This is the magnetic core of a 4000/5 A measuring transformer, class 0.5, 50 Hz. The busbar passes through it once and 800 secondary turns are wound round it. The secondary needs 8.5 V at rated current. Magnetising may take 0.2% of the 4000 ampere-turns at most.

It lies loose in a closed ring-shaped case. Measured from the ring's centre, the case's inner wall is 153.5 x 75 mm with 7.5 mm corners, and its outer wall 173.5 x 95 mm with 17.5 mm corners. Each wall leans in by 0.15 mm toward the case's two floors, which are 23.4 mm apart. A soft pad, 0.7 mm thick when squeezed, lies on each floor. The core must touch neither wall. The bar can be unbolted, so the ring needn't open. Cost matters: 5,000 a year for a low-priced product.

Grain-oriented steel strip, 0.27 mm thick, is wound on a mandrel to a 9 mm build, about 32 turns. The ends are spot welded and the ring is annealed. The strip's easy direction then follows the flux all the way round.

The section is 9 x 22 mm, about 188 mm² of net steel, so 8.5 V over 800 turns needs 0.25 T. At about 10 A/m over a 0.48 m path that costs 4.8 ampere-turns, or 0.12%. Dearer alloys would gain nothing the class asks for.

The ring stays uncut. Two joints of 0.05 mm would add 14 ampere-turns, 0.35%, and miss the limit alone.

The eye is 154.5 x 76 mm with 8 mm corners, which the strip follows without a kink. That leaves 0.5 mm to each wall at mid-height and 0.35 mm near the floors. The 22 mm depth fills the space between the squeezed pads.

The model, in CadQuery:

```python
"""Core."""

import cadquery as cq

CORE_W, CORE_H, CORE_R = 154.5, 76, 8  # the core's eye
CORE_BUILD = 9
CORE_D = 22


def block(offset):
    """A rounded block that follows the core, its edges measured out from the core's eye."""
    return (
        cq.Workplane("XY")
        .box(CORE_W + 2 * offset, CORE_H + 2 * offset, CORE_D)
        .edges("|Z")
        .fillet(CORE_R + offset)
    )


result = block(CORE_BUILD).cut(block(0))
```
